Above the bridge arm, each binocular eyepiece needs a fixed collar that holds the guide tube in the arm and carries the eye lens's holder. The same piece serves both eyes, 100,000 a year.

Millimetres, from the arm's underside. Arm top: 5.4. The guide tube has a 26 x 0.5 thread up to 9.4, then is 24.93 across up to 19.7, with a long slot on one side. Inside it a turning tube ends at 20.0; a spring washer on that, 20.4 by 24.6, needs exactly 0.5 of height. Lens cells 19.93 across must pass.

The lens holder has a 28.6 bore. On the left it rests on your top face at 21.2, held by a cone-point screw at 20.05. On the right a 2 mm pin, reaching in to 12.85 from the axis, must lift the holder from 11.4 to 17.6 in 70° of turn; a 27 x 1 O-ring gives drag and keeps dust out.

Thread, bores and outside must share an axis to keep the eye lens centred, so the collar is turned from 6061 aluminium tube in one chucking, then slotted and anodised.

The 26 x 0.5 thread pulls the guide tube up against the arm. Above it a 25 mm bore covers the tube's slot. A 0.7 mm lip at the top has its underside at 20.5, which leaves the washer its 0.5 mm, and a 20.3 mm opening for the cells.

The outside is 28.54 mm, a running fit in the holder. A groove from 19.2 to 20.5 serves both eyes. On the right it holds the O-ring, squeezed from 1 to 0.89 mm, or 11%. On the left the cone point bears on its upper edge and draws the holder down on to the top face.

A helical slot, 2.04 mm wide at its middle, rises 6.2 mm in 70° for the pin. It can be milled from one side, because it widens to 2.3 mm at its ends, where the pin stands aslant to the cutter. The slot must be indexed from the thread's start, and the guide tube's slot from its own, so that the collar tightens with its slot over the tube's closed side. Left to chance, about one in four would lie across the tube's slot and let dust in.

CAD program (FreeCAD, mm):

```python
"""Eyepiece head. It clamps the sleeve to its arm, covers the sleeve's slot, and presses the cam spring down. The dioptre slot lies over the sleeve's closed side."""

from math import atan, cos, radians, sin

import FreeCAD as App
import Part
from FreeCAD import Vector

SLOT_FIT = 0.04  # play of the pins in their slots, before anodising
BRIDGE_T = 5.4
TUBE_BORE = 25
SLEEVE_THREAD = 26
THREAD_TOP = 9.4
HEAD_D = 28.6
HEAD_TOP = 21.2
LIP_BORE = 20.3
LIP_T = 0.7
GROOVE_Z = 19.2
GROOVE_W = 1.3
SQUEEZED = 0.89
DIOPTRE_PIN = 12.6
DIOPTRE_TIP = 12.85
DIOPTRE_DOG = 2
DIOPTRE_FLOOR = 9.6
DIOPTRE_SWING, DIOPTRE_RISE, DIOPTRE_DOWN = 70, 6.2, 1.2  # 3 dioptres each way; with the eyecups level it is set to 1.9 on the short-sighted side


def helical_slot(centre, rise, d, swing, inner, outer, overrun):
    """A helical slot as a three-axis mill cuts it from one side: each flank meets the pin near its tip or at the wall's outer face"""
    lead, r, flank = rise / radians(swing), (d + SLOT_FIT) / 2, []
    for step in range(-4, 5):
        wall, turn = inner if step * rise >= 0 else outer, step / 4 * radians(swing / 2 + overrun)
        slope = atan(lead / wall)
        flank.append(Vector(0, -wall * sin(turn - r * sin(slope) / wall), lead * turn + r * cos(slope)))
    edges = []
    for points in (flank, [-p for p in flank]):
        for k in range(0, 8, 2):
            edges.append(Part.Arc(centre + points[k], centre + points[k + 1], centre + points[k + 2]).toShape())
        start, end = points[8], -points[0]
        chord = end - start
        crown = start + Vector(0, (chord.y + chord.z) / 2, (chord.z - chord.y) / 2)
        edges.append(Part.Arc(centre + start, centre + crown, centre + end).toShape())
    return Part.Face(Part.Wire(edges))


def dioptre_slot():
    middle = DIOPTRE_PIN - DIOPTRE_DOWN + DIOPTRE_RISE / 2
    centre = Vector(-DIOPTRE_FLOOR, 0, middle)
    return helical_slot(centre, DIOPTRE_RISE, DIOPTRE_DOG, DIOPTRE_SWING, DIOPTRE_TIP + 0.2, HEAD_D / 2, 0.5)


def head_bore():
    thread, core, bore, ceiling = SLEEVE_THREAD / 2, SLEEVE_THREAD / 2 - 0.27, TUBE_BORE / 2, HEAD_TOP - LIP_T
    return [(thread, BRIDGE_T), (thread, THREAD_TOP + 0.3), (core, THREAD_TOP + 0.3), (core, THREAD_TOP + 1.3), (bore, THREAD_TOP + 1.3), (bore, ceiling), (LIP_BORE / 2, ceiling), (LIP_BORE / 2, HEAD_TOP)]


r, floor = HEAD_D / 2 - 0.03, HEAD_D / 2 - SQUEEZED
outline = [*head_bore(), (r, HEAD_TOP), (r, GROOVE_Z + GROOVE_W), (floor, GROOVE_Z + GROOVE_W), (floor, GROOVE_Z), (r, GROOVE_Z), (r, BRIDGE_T)]
profile = Part.Face(Part.makePolygon([Vector(x, 0, z) for x, z in [*outline, outline[0]]]))
head = profile.revolve(Vector(0, 0, 0), Vector(0, 0, 1), 360)
head = head.cut(dioptre_slot().extrude(Vector(-HEAD_D, 0, 0)))

result = head
Part.show(result)
```
